- Connects a left ankle joint to the wearer's foot, inside an EU 43 shoe.
- Datum: ankle axis, on the inner face of the ankle's stirrup.
- Underside 90 mm below the axis; the foot's centre line 42.8 mm inboard; foot outline 270 mm long, 204 mm of it ahead of the axis.
- Stirrup: lower edge 40 mm below the axis. M6 threads 19 mm below the axis, and 32 mm below at 12 mm front and rear. Two 6 mm dowels 19 mm below, 23 mm front and rear. On the axis itself the ankle pin's countersunk M6 screw, 13.4 mm across, goes in from the inner side after the plate is on, and must stay free.
- Foot and heel rub on the inner side, so nothing may stand proud there.
- Load, ankle locked: 1,040 N on the ball of the foot, 130 mm ahead, which is 135 N m.
- Sweat and daily flexing of the shoe.
- No moulds; two a year.

Inside a shoe every millimetre of height and width is felt, yet the plate must carry a locked ankle. A laminate would need a mould, so I mill sole and upright blade as one piece of 7075-T6 and anodise it.

The sole is a wedge: 7 mm under the ankle, tapering by 1.4° to about 2 mm at the toes, as the moment falls. The blade is 5 mm thick and 62 mm long. The load stands 40 mm inboard of it, so it bends sideways with 42,000 / (62 × 5² / 6) = 163 MPa, plus 42 MPa from the 135 N m in its own plane. It runs forward as a low rib to 100 mm ahead of the ankle, to stiffen the sole; I estimate 300 MPa in that rib, to be tested.

All holes lie above the stirrup's lower edge, so none weakens the part that bends. The screws are countersunk toward the foot. The dowel holes are reamed together with the stirrup's, so that both dowels bear.

The blade stands beside the foot, so at the heel the plate is 78 mm wide, 11 mm more than the foot's outline, and a common EU 43 shoe, about 70 mm wide there, won't take it. Moving the blade in against the foot wouldn't cure this: 67 mm of foot and 5 mm of blade still make 72 mm. So I have the shoe widened. An orthopaedic shoemaker slits the sole and upper of an EU 43 shoe along the outer side, from the heel to the ball, and lets in 10 mm. This strip keeps its full width from the heel to 50 mm ahead of the ankle, because the plate is still 77 mm wide there, and only then tapers to nothing at the ball. That gives 70 + 10 = 80 mm inside, 2 mm more than the plate. The price is that every shoe worn with this plate needs that work; an unaltered one doesn't fit.

The model, in build123d:

```python
"""Left foot plate. The origin is on the ankle axis, 29.2 mm outboard of the stirrup's inner face; x points outward, y to the rear and z up."""

import functools
import math
from build123d import *

SHANK = 385
ANKLE_HEIGHT = 90
CLEARANCE = {2.5: 2.9, 3: 3.4, 4: 4.5, 5: 5.5, 6: 6.6}
SUNK_HEAD = 2.24  # diameters
TUBE_X = 2
FITTING_W = 32
FITTING_X = TUBE_X - FITTING_W / 2
STIRRUP_T = 14
STIRRUP_X = FITTING_X - 1.2
STIRRUP_END, BLADE_HALF, BLADE_TOP, BLADE_T, BLADE_ROOT_R = -40, 31, -10, 5, 4  # the foot plate's blade goes down inside the shoe
BLADE_RUN_OUT, BLADE_HEEL_R = [(-100, 0, 100), (-48, 12, 40)], 10  # it runs out forward as a low rib: y, height over the sole, corner
BLADE_SCREWS, BLADE_DOWELS, BLADE_DOWEL = [(0, -19), (-12, -32), (12, -32)], [(-23, -19), (23, -19)], (6, 16)  # y, z
FOOT_X = -72
SOLE_T = 7
SOLE_SLOPE = 1.4
INSOLE = [(-1, 66), (24, 56), (32, 20), (32, -40), (45, -115), (37, -172), (4, -204), (-30, -188), (-46, -125), (-34, -50), (-35, 20), (-26, 56)]  # shoe size 43


def polar(r, angle):
    return r * math.cos(math.radians(angle)), r * math.sin(math.radians(angle))


def spots(way, level, points):
    """Places on the face that looks along way ("+z", "-x", ...) at that level; points give the other two coordinates."""
    k = "xyz".index(way[1])
    out = [(1 if way[0] == "+" else -1) * (i == k) for i in range(3)]
    return [Plane((*p[:k], level, *p[k:]), x_dir=(k != 0, k == 0, 0), z_dir=out).location for p in points]


def bore(places, d, depth):
    with Locations(*places):
        Cylinder(d / 2, depth, align=(Align.CENTER, Align.CENTER, Align.MAX), mode=Mode.SUBTRACT)


def cone(places, d, depth):
    with Locations(*places):
        Cone(d / 2 - depth, d / 2, depth, align=(Align.CENTER, Align.CENTER, Align.MAX), mode=Mode.SUBTRACT)


def countersink(places, d, depth):
    bore(places, CLEARANCE[d], depth)
    cone(places, SUNK_HEAD * d, (SUNK_HEAD * d - CLEARANCE[d]) / 2)


def corners(sketch):
    """The vertices at which an outline has a kink."""
    ends = [(e.position_at(t), e.tangent_at(t)) for e in sketch.edges() for t in (0, 1)]
    ways = lambda v: [way for at, way in ends if (at - Vector(v)).length < 1e-4]
    return [v for v in sketch.vertices() if len(ways(v)) == 2 and abs(ways(v)[0].dot(ways(v)[1])) < 0.9999]


def inside_corners(sketch):
    return [v for v in corners(sketch) if sum(sketch.face().is_inside(Vector(v) + polar(0.2, a)) for a in range(1, 360, 6)) > 31]


def outline(points):
    """A face through (u, v) or (u, v, corner radius)."""
    with BuildSketch() as shape:
        turn = sum(a[0] * b[1] - a[1] * b[0] for a, b in zip(points, points[1:] + points[:1]))
        Polygon(*[p[:2] for p in (points if turn > 0 else points[::-1])], align=None)
        for u, v, *r in points:
            if r and r[0]:
                fillet(shape.vertices().sort_by_distance((u, v, 0))[0], r[0])
    return shape.sketch


def lay(shape, plane, start, end, mode=Mode.ADD):
    """Extrudes a sketch along "x" (drawn in y, z), "y" (in x, z) or "z" (in x, y) between two levels."""
    base = {"x": Plane.YZ.offset(start), "y": Plane.XZ.offset(-start), "z": Plane.XY.offset(start)}[plane]
    extrude(base * shape, amount=abs(end - start), dir=[math.copysign(plane == k, end - start) for k in "xyz"], mode=mode)


BLADE_X = STIRRUP_X - STIRRUP_T - BLADE_T
SOLE_TOP = Pos(0, 0, SOLE_T - ANKLE_HEIGHT) * Rot(SOLE_SLOPE, 0, 0)


def sole_plan():
    with BuildSketch() as sole:
        with BuildLine():
            Spline(*[(FOOT_X + x, y) for x, y in INSOLE], periodic=True)
        make_face()
    return sole.sketch


def on_sole(y):
    """The height of the sole's upper face."""
    return SOLE_T - ANKLE_HEIGHT + y * math.tan(math.radians(SOLE_SLOPE))


@functools.cache
def make_left_foot_plate():  # inside the shoe, which is widened by 10 on its outer side, from the heel to 50 ahead of the ankle
    """Sole and blade in one piece, with no hole where they bend: a wedge under the whole foot, thickest at the heel.
    Under 1,040 N on the ball of the foot, which is 135 N m at the locked ankle, its rib is pressed with 300 MPa and its underside pulled with 180 MPa."""
    outer, toe, heel = BLADE_X + BLADE_T, -220, 80
    with BuildSketch() as plan:
        add(sole_plan())
        add(outline([(FOOT_X, -110), (outer, -110), (outer, 46, 16), (-50, 58), (FOOT_X, 58)]))
        fillet(inside_corners(plan), 10)
    side = outline([(toe, -ANKLE_HEIGHT), (toe, on_sole(toe)), *[(y, on_sole(y) + h, r) for y, h, r in BLADE_RUN_OUT], (-BLADE_HALF, STIRRUP_END, 30), (-BLADE_HALF, BLADE_TOP, 6),
                    (BLADE_HALF, BLADE_TOP, 6), (BLADE_HALF, on_sole(BLADE_HALF), BLADE_HEEL_R), (heel, on_sole(heel)), (heel, -ANKLE_HEIGHT)])
    section = outline([(0, -2 * SOLE_T), (0, 0), (outer, 0), (outer, ANKLE_HEIGHT), (BLADE_X, ANKLE_HEIGHT), (BLADE_X, 0, BLADE_ROOT_R), (2 * FOOT_X, 0), (2 * FOOT_X, -2 * SOLE_T)])
    with BuildPart() as plate:
        extrude(SOLE_TOP * (Plane.XZ * section), amount=SHANK, both=True)
        lay(side, "x", 2 * FOOT_X, 0, Mode.INTERSECT)
        lay(plan.sketch, "z", -ANKLE_HEIGHT, 0, Mode.INTERSECT)
        countersink(spots("-x", BLADE_X, BLADE_SCREWS), 6, BLADE_T)
        bore(spots("-x", BLADE_X, BLADE_DOWELS), BLADE_DOWEL[0], BLADE_T)
    return plate.part


result = make_left_foot_plate()
```
